Sheets of one single shape, 756,000 a year, form the core of a servo motor's rotor: three packs of 42 mm, each with eight flat-backed magnets 34 mm wide and 7 mm thick whose crowns lie at 52.5 mm radius over 0.1 mm of glue. The shaft is 50.1 mm in diameter and has one key, 6 mm wide and 70 mm long, centred on the three packs and reaching 27.5 mm from the axis. Cogging repeats every 15°, so the packs must sit 5° apart; the rotor gives 129 Nm at peak, and the field in its core hardly changes as it turns.

A nearly steady field causes little loss, so 0.5 mm M400-50A will do. It is stamped from strip with bonding varnish and baked into packs.

The outline has eight flats, 45.4 mm from the axis. Nibs 0.8 mm high between them leave 34.2 mm for each magnet and locate it while the glue sets.

One key has to serve three positions. The sheet therefore has three keyways, at 0° and at 140° to either side. Since the poles repeat every 45°, 140° amounts to a shift of 5°. Each pack uses another keyway, and the three steps of 5° fill one cogging period.

The key reaches only 14 mm into each outer pack. There 43 Nm bears on about 11 x 2 mm of flank, at 74 MPa. The bore is 50.16 mm, which leaves a thin film for retaining compound. Eight 12 mm holes on a 73 mm circle take out about 0.9 kg per rotor.

The part in CadQuery (millimetres):

```python
"""Rotor lamination. Eight magnet flats between nibs. Each pack takes another keyway, which skews the rows."""

import math
import cadquery as cq

BOND = 0.03
POLES = 8
SKEW = 5
ROTOR_SHEET = 0.5
KEYWAY_ANGLES = (3 * 360 / POLES + SKEW, 0, -3 * 360 / POLES - SKEW)
ROTOR_D, BAND_T, MAGNET_W, MAGNET_T, GLUE_LINE = 106, 0.5, 34, 7, 0.1
MAGNET_R = ROTOR_D / 2 - BAND_T
CORE_FLAT, NIB = MAGNET_R - MAGNET_T - GLUE_LINE, 0.8
LIGHT_D, LIGHT_CIRCLE = 12, 73
CORE_D = 50
PRESS_FIT = 0.1
PACK_BORE = CORE_D + PRESS_FIT + 2 * BOND
CORE_KEY = (6, 6, 70)
CORE_KEYWAY_ROOF = CORE_D / 2 + 2.9


def turned(point, angle):
    """The point (x, y), turned about the origin."""
    c, s = math.cos(math.radians(angle)), math.sin(math.radians(angle))
    return (point[0] * c - point[1] * s, point[0] * s + point[1] * c)


def repeated(half, count):
    """The corners of a ring of count like sectors, from those on one side of a sector's middle."""
    sector = [(x, -y) for x, y in reversed(half)] + half
    return [turned(p, k * 360 / count) for k in range(count) for p in sector]


ROTOR_EDGE = repeated([(CORE_FLAT, MAGNET_W / 2 + 0.1), (CORE_FLAT + NIB, MAGNET_W / 2 + 0.9)], POLES)

keyway = (
    cq.Workplane("XY", origin=(CORE_D / 2 - 3, 0, 0))
    .box(CORE_KEYWAY_ROOF - (CORE_D / 2 - 3), CORE_KEY[0], ROTOR_SHEET, centered=(False, True, False))
    .edges("|Z").edges(">X").fillet(0.3)
)

lamination = (
    cq.Workplane("XY")
    .polyline(ROTOR_EDGE).close()
    .extrude(ROTOR_SHEET)
    .faces(">Z").workplane(origin=(0, 0, 0))
    .hole(PACK_BORE)
    .polarArray(LIGHT_CIRCLE / 2, 0, 360, POLES)
    .hole(LIGHT_D)
)
for angle in KEYWAY_ANGLES:
    lamination = lamination.cut(keyway.rotate((0, 0, 0), (0, 0, 1), angle))

result = lamination
```
